What we lack is the link between a drone's leg and its skid; 160 a year.

Datum: the skid's axis, 20 mm above the floor. The skid is a 25 mm round tube with a 6 mm cross hole for a level bolt, and it must come off for replacement. The leg, a 30 mm square tube cut level at its lower end, stands 22 above the axis and is welded on. The leg is otherwise closed, so weld gas and water have to leave through your part.

On the outboard side a canister may fall past: stay within 24 mm of the axis there, bolt included. Stay off the floor, as rubber rings under the skid take the contact.

The load is 1.1 kN upward from the skid in a hard landing. Mud, water and grit are normal.

The skid pushes up, so it should bear on solid metal and the bolt should only keep it in place. I mill a block of 6061-T6 with a round-topped channel, open below, into which the tube is pushed.

- **Block:** 40 wide and 50 along the skid. That leaves about 5 and 10 mm round the leg for the weld. The outboard face is at 20, inside the limit.
- **Channel:** 25.1 wide, so the tube slides in with little play. Over it stand 9.4 mm of metal, beside it 7.4.
- **Height:** from 22 above the axis to 16 below, which keeps it 4 mm off the floor.
- **Bolt:** an M5 goes in from inboard, through a 5.5 hole into a thread in the outboard cheek. No nut sticks out on the canister's side.
- **Drain:** a 3 mm hole leads from the leg into the channel, and a groove 4 wide and 2 deep runs along the channel's roof from the hole to both ends. With the hole alone, weld gas would leave freely, but water would only seep out round the skid: when the drone stands, the tube is pressed against the hole, and mud closes the rest. The groove opens 8 mm² each way, the hole 7; 7.4 mm of metal stay above it. Mud that packs its ends can be pushed out with a wire while the skid is on.

The lower edges are chamfered 1.5. It is powder-coated after welding, with the channel and the thread masked: a coat of about 0.08 on each cheek would take 0.16, and the tube has only 0.1 of play.

CAD program (CadQuery, mm):

```python
"""Foot. Its origin is on the skid's axis; y points up, z along the skid and x inboard."""

import cadquery as cq

CLEAR = {3: 3.4, 4: 4.5, 5: 5.5, 6: 6.6, 8: 9, 10: 11}  # ISO 273 clearance holes
LEG_FOOT = cq.Vector(338, 350, 42)
WELD_VENT = 3  # each tube that is welded shut vents and drains downward, a leg through its foot
VENT_GROOVE = (4, 2)  # width and depth; leads the leg's water out over the skid
SKID_Z = 20
SKID_D = 25
FOOT_W, FOOT_L, FOOT_UNDER = 40, 50, 16


def foot_blank():
    top = LEG_FOOT.z - SKID_Z
    channel = (
        cq.Workplane("XY")
        .center(0, -SKID_D)
        .slot2D(2 * SKID_D + SKID_D + 0.1, SKID_D + 0.1, 90)
        .extrude(FOOT_L, both=True)
    )
    return (
        cq.Workplane("XY")
        .center(0, (top - FOOT_UNDER) / 2)
        .rect(FOOT_W, top + FOOT_UNDER)
        .extrude(FOOT_L / 2, both=True)
        .cut(channel)
        .faces("<Y")
        .edges("|Z")
        .chamfer(1.5)
    )


clearance_hole = cq.Workplane("YZ").circle(CLEAR[5] / 2).extrude(FOOT_W)
small_hole = cq.Workplane("YZ").circle(2.5).extrude(-FOOT_W)
vent = cq.Workplane("XZ").circle(WELD_VENT / 2).extrude(-FOOT_W)
groove = cq.Workplane("XY").box(
    VENT_GROOVE[0], SKID_D + 0.1 + 2 * VENT_GROOVE[1], 2 * FOOT_L
)  # in the channel's roof

result = foot_blank().cut(clearance_hole).cut(small_hole).cut(vent).cut(groove)
```
